Closes the rear of a servo motor's frame, carries the sliding bearing and admits the power plug.

- Datum: frame seam and shaft axis; depths run rearward, y points to the plug.
- Frame: 74.97 mm spigot, 3 mm long, with O-ring; 4 mm dowel, 2.6 mm proud, at (-21, 35); M4 screws reaching 10.5 mm in at (21, 35) and every quarter turn.
- Bearing 15 x 35 x 11 from depth 4, then a wave washer in 1.5 mm. Load 257 N radial, 70 N axial.
- Potted parts: a ring from radius 23.8 to 35.75, to depth 8.3; under the plug (x within ±15, y over 22) they reach radius 37.3 and depth 14.6. The plug's contacts stand up into its opening at depth 11, to 38.7 mm from the axis.
- Plug: 25.4 x 8 opening at depth 10, on a face 40 mm from the axis. M2 screws at x ±16.3, depth 9.5, reaching 3.4 mm; and x ±10.4, depth 3, reaching 2.4 mm. Watertight.
- Rear face at depth 20: encoder holder with 26.9 mm spigot, 2 mm long, and three M2.5 screws at radius 23.5, 30/150/270 degrees; cover to be centred, with M3 screws at (-21, 35) and every quarter turn.
- One M3 earth terminal inside.
- 60,000 a year.

One piece has to locate the frame, bearing, encoder and cover on one axis. I cast it in A380, with a slide for the plug's opening, and turn the locating faces from both sides.

- The 75 mm bore runs 15.6 mm deep, past the potted parts. The plug's contacts stand 1.2 mm beyond it, so the bracket slides on 1.6 mm too high, and drops over them just before the spigot enters.
- The bearing's seat is 35.01 mm, so the outer ring can slide. A shoulder 1.5 mm behind the bearing backs the wave washer.
- The 27 mm mouth beyond it also centres the encoder holder.
- Five low ribs stiffen the floor; none stands under the plug.
- A ring 68.6 mm across and 2.2 mm high centres the cover.
- The plug's M2 holes are blind to keep water out. The inner pair lies over the bore: 2.25 mm of full thread under a shallow 120 degree countersink leaves less than 0.5 mm of skin. That is the thinnest place, accepted because the plug fixes the positions.
- The earth screw has an 8 mm spot face, kept free of paint.

The part in build123d (millimetres):

```python
"""Rear bracket.

z runs along the shaft toward its tip, and y toward the plug. The frame seam is at z = -59, so a depth is -59 - z.
"""

from math import cos, radians, sin, tan
from build123d import *

SQUARE = 80
RELIEF, RELIEF_R, EDGE_R = 26, 6, 1.5  # the four long corner reliefs
REAR_SEAM = -59
COVER_SEAM = -79
DRAFT = 1
CORE_DRAFT = 2
STOCK = 0.6  # on the machined faces of the castings
LEAD_IN = 0.3
QUARTERS = (0, 90, 180, 270)
ON_BASE = (Align.CENTER, Align.CENTER, Align.MIN)
TIE_AT, COVER_SCREW_AT = (21, 35), (-21, 35)  # each repeats every quarter turn
TAP_DRILL = {2: 1.6, 2.5: 2.05, 3: 2.5, 4: 3.3, 6: 5}
TIE_THREAD, TIE_DRILLED = 12, 14.5
FRAME_BORE = 75
PIN_PLAY = 0.1
DOWEL_D = 4
DOWEL_AT = COVER_SCREW_AT
DOWEL_LOOSE = DOWEL_D + PIN_PLAY
DOWEL_HOLE = 3.5
REAR_BEARING = (15, 35, 11, 21.4, 20.4)  # 6202, sliding
SEAT_PLAY = 0.01
REAR_BEARING_Z = -63
REAR_BEARING_END = REAR_BEARING_Z - REAR_BEARING[2]
WAVE_GAP = 1.5
RIB_T = 2.4
FLOOR_R = 0.7
BOSS_D = 6.5
WINDOW_W, WINDOW_L, WINDOW_R, WINDOW_Z = 25.4, 8, 1.2, -69
PLUG_HOLES, PLUG_SINK, PLUG_SINK_ANGLE = [(16.3, -68.5), (10.4, -62)], 3.2, 120  # two pairs of M2, for the power plug
PLUG_DEPTHS = [(3.6, 4.2), (2.6, 3.2)]  # thread and drill, blind against water; the plug's screws reach 3.4 and 2.4 at most
REAR_HUB_D, REAR_FLOOR, REAR_RIB_TOP, REAR_BORE_END, REAR_MOUTH_D = 41, -76.5, -74.8, -74.6, 27
REAR_RIBS = (30, 150, 210, 270, 330)
COVER_PILOT_D, COVER_PILOT_BORE, COVER_PILOT_H = 68.6, 65, 2.2
COVER_THREAD, COVER_DRILLED = 8, 10
EARTH_R, EARTH_ANGLE, EARTH_BOSS_TOP, EARTH_Z, EARTH_FACE_D = 29, 330, -74.7, -75.1, 8
POST_R = 23.5
POSTS = (30, 150, 270)
POST_BOSS_Z, POST_THREAD, POST_DRILLED = -69, 6.5, 8


def polar(r, angle):
    return r * cos(radians(angle)), r * sin(radians(angle))


def turned(point, angle):
    """A point, or a corner with its radius, turned about the axis."""
    x, y, *radius = point
    c, s = polar(1, angle)
    return (x * c - y * s, x * s + y * c, *radius)


def round_about(points, angles=QUARTERS):
    return [turned(point, angle) for angle in angles for point in points]


def rounded_polygon(corners):
    """A face from corners (x, y, radius)."""
    with BuildSketch() as sketch:
        Polygon(*[corner[:2] for corner in corners], align=None)
        for radius in sorted({corner[2] for corner in corners} - {0}):
            spots = [Vector(corner[:2]) for corner in corners if corner[2] == radius]
            fillet([v for v in sketch.vertices() if any((Vector(v) - spot).length < 1e-5 for spot in spots)], radius)
    return sketch.sketch


def section(points):
    """The half section (diameter, z) of a round feature, ready to revolve."""
    with BuildSketch(Plane.XZ) as sketch:
        Polygon(*[(d / 2, z) for d, z in points], align=None)
    return sketch.sketch


def drafted(sketch, amount, angle):
    """Prisms on the sketch's faces that narrow by the angle as they rise; they widen if it is negative."""
    prisms = []
    for face in sketch.faces():
        way = face.normal_at() * amount
        prism = Solid.extrude(face, way)
        walls = [wall for wall in prism.faces() if abs(wall.normal_at().dot(way)) < 1e-6]
        prisms.append(prism.draft(walls, Plane(face.center(), z_dir=way), angle))
    return prisms


def edges_at(part, z):
    """The edges that lie level at a height."""
    return part.edges().filter_by(lambda edge: all(abs((edge @ k).Z - z) < 0.01 for k in (0, 0.5, 1)))


def tapped_hole(size, thread, drilled, sink=None, sink_angle=90):
    """A blind tapped hole that enters downward at the origin."""
    core, sink = TAP_DRILL[size], sink or size + 2 * LEAD_IN
    with BuildPart() as hole:
        revolve(section([(0, 0), (sink, 0), (size, (size - sink) / 2 / tan(radians(sink_angle / 2))), (size, -thread), (core, -thread), (core, -drilled),
                         (0, -drilled - core / 2 / tan(radians(70)))]), Axis.Z)
    return hole.part


def dowel_hole(d, depth, point=140):
    """A blind hole with a lead-in, which enters downward at the origin."""
    with BuildPart() as hole:
        revolve(section([(0, 0), (d + 2 * LEAD_IN, 0), (d, -LEAD_IN), (d, -depth), (0, -depth - d / 2 / tan(radians(point / 2)))]), Axis.Z)
    return hole.part


def body_corners(inset=0):
    """The square with its four reliefs."""
    side, wall = SQUARE / 2 - inset, RELIEF - inset
    return round_about([(side, wall, EDGE_R - inset), (wall, wall, RELIEF_R + inset), (wall, side, EDGE_R - inset)])


def seen_from_above(y):
    """A level plane over the motor: its x is the motor's, its y runs to the rear."""
    return Plane((0, y, 0), x_dir=(1, 0, 0), z_dir=(0, 1, 0))


def power_window():
    with BuildPart() as window:
        with BuildSketch(seen_from_above(SQUARE / 2)):
            with Locations((0, -WINDOW_Z)):
                RectangleRounded(WINDOW_W, WINDOW_L, WINDOW_R)
        extrude(amount=-7, taper=CORE_DRAFT)
    return window.part


def rear_bracket_casting():
    face, back, floor = REAR_SEAM + STOCK, COVER_SEAM - STOCK, Plane.XY.offset(REAR_FLOOR)
    bore, seat, mouth = FRAME_BORE - 2 * STOCK, REAR_BEARING[1] - 2 * STOCK, REAR_MOUTH_D - 2 * STOCK
    hub_top, seat_end, ring_end = REAR_BEARING_Z + STOCK, REAR_BEARING_END - WAVE_GAP + STOCK, COVER_SEAM - COVER_PILOT_H - STOCK
    with BuildPart() as casting:
        extrude(Plane.XY.offset(face) * rounded_polygon(body_corners()), amount=back - face, taper=DRAFT)
        # cup, bearing hub and the ring that centres the cover
        cup = [(0, face, 0), (bore / 2, face, 0), (bore / 2 - 0.5, REAR_FLOOR, 0), (REAR_HUB_D / 2 + 0.5, REAR_FLOOR, 0), (REAR_HUB_D / 2, hub_top, 0),
               (seat / 2, hub_top, 0), (seat / 2 - 0.4, seat_end, FLOOR_R), (mouth / 2, seat_end, 0), (mouth / 2 - 0.3, back, 0), (0, back, 0)]
        revolve(Plane.XZ * rounded_polygon(cup), Axis.Z, mode=Mode.SUBTRACT)
        revolve(section([(COVER_PILOT_BORE - 2 * STOCK - 0.4, back), (COVER_PILOT_D + 2 * STOCK + 0.2, back),
                         (COVER_PILOT_D + 2 * STOCK, ring_end), (COVER_PILOT_BORE - 2 * STOCK, ring_end)]), Axis.Z)
        # ribs, and bosses for the encoder's screws and the earth screw
        with BuildSketch(floor, mode=Mode.PRIVATE) as ribs:
            for angle in REAR_RIBS:
                with Locations(Rot(0, 0, angle) * Pos((REAR_HUB_D + FRAME_BORE) / 4, 0)):
                    Rectangle((FRAME_BORE - REAR_HUB_D) / 2 + 1, RIB_T)
        add(drafted(ribs.sketch, REAR_RIB_TOP - REAR_FLOOR, 2 * CORE_DRAFT))
        with BuildSketch(floor):
            for angle in POSTS:
                with Locations(Rot(0, 0, angle) * Pos(POST_R - 1, 0)):
                    SlotCenterToCenter(2, BOSS_D)
        extrude(amount=POST_BOSS_Z - REAR_FLOOR, taper=CORE_DRAFT)
        with BuildSketch(floor):
            with Locations(polar(EARTH_R, EARTH_ANGLE)):
                Circle(BOSS_D / 2 + 0.3)
        extrude(amount=EARTH_BOSS_TOP - REAR_FLOOR, taper=2 * CORE_DRAFT)
        fillet(edges_at(casting, REAR_FLOOR), FLOOR_R)
        add(power_window(), mode=Mode.SUBTRACT)
    return casting.part


def rear_seat_profile():
    seat, end = REAR_BEARING[1] + SEAT_PLAY, REAR_BEARING_END - WAVE_GAP
    return [(seat + 2 * LEAD_IN, REAR_BEARING_Z), (seat, REAR_BEARING_Z - LEAD_IN), (seat, end), (REAR_MOUTH_D, end)]


back, ring_end = Plane.XY.offset(COVER_SEAM).reverse(), COVER_SEAM - COVER_PILOT_H
with BuildPart() as bracket:
    add(rear_bracket_casting())
    # face and bore for the frame's spigot, then the bearing's seat and the board holder's register
    revolve(section([(2 * SQUARE, REAR_SEAM + 2), (2 * SQUARE, REAR_SEAM), (FRAME_BORE + 2 * LEAD_IN, REAR_SEAM), (FRAME_BORE, REAR_SEAM - LEAD_IN),
                     (FRAME_BORE, REAR_BORE_END), (FRAME_BORE - 5, REAR_BORE_END), (FRAME_BORE - 5, REAR_BEARING_Z), *rear_seat_profile(),
                     (REAR_MOUTH_D, COVER_SEAM + LEAD_IN), (REAR_MOUTH_D + 2 * LEAD_IN, COVER_SEAM), (0, COVER_SEAM), (0, REAR_SEAM + 2)]), Axis.Z, mode=Mode.SUBTRACT)
    # rear face and the cover's pilot
    revolve(section([(2 * SQUARE, COVER_SEAM), (COVER_PILOT_D, COVER_SEAM), (COVER_PILOT_D, ring_end + LEAD_IN), (COVER_PILOT_D - 2 * LEAD_IN, ring_end),
                     (COVER_PILOT_BORE, ring_end), (COVER_PILOT_BORE, COVER_SEAM), (0, COVER_SEAM), (0, ring_end - 2), (2 * SQUARE, ring_end - 2)]), Axis.Z, mode=Mode.SUBTRACT)
    with Locations((0, 0, REAR_SEAM)), Locations(*round_about([TIE_AT])):
        add(tapped_hole(4, TIE_THREAD, TIE_DRILLED), mode=Mode.SUBTRACT)
    with Locations(*[Pos(at) * back.location for at in round_about([COVER_SCREW_AT])]):
        add(tapped_hole(3, COVER_THREAD, COVER_DRILLED), mode=Mode.SUBTRACT)
    with Locations(*[Pos(polar(POST_R, angle)) * back.location for angle in POSTS]):
        add(tapped_hole(2.5, POST_THREAD, POST_DRILLED), mode=Mode.SUBTRACT)
    with Locations((*DOWEL_AT, REAR_SEAM)):
        add(dowel_hole(DOWEL_LOOSE, DOWEL_HOLE), mode=Mode.SUBTRACT)
    with Locations((*polar(EARTH_R, EARTH_ANGLE), EARTH_Z)):  # M3 in a spot face that stays free of paint
        Cylinder(EARTH_FACE_D / 2, 1, align=ON_BASE, mode=Mode.SUBTRACT)
        Hole(3 / 2)
    for (x, z), depths in zip(PLUG_HOLES, PLUG_DEPTHS):
        with Locations(seen_from_above(SQUARE / 2)), Locations((-x, -z), (x, -z)):
            add(tapped_hole(2, *depths, PLUG_SINK, PLUG_SINK_ANGLE), mode=Mode.SUBTRACT)

result = bracket.part
```
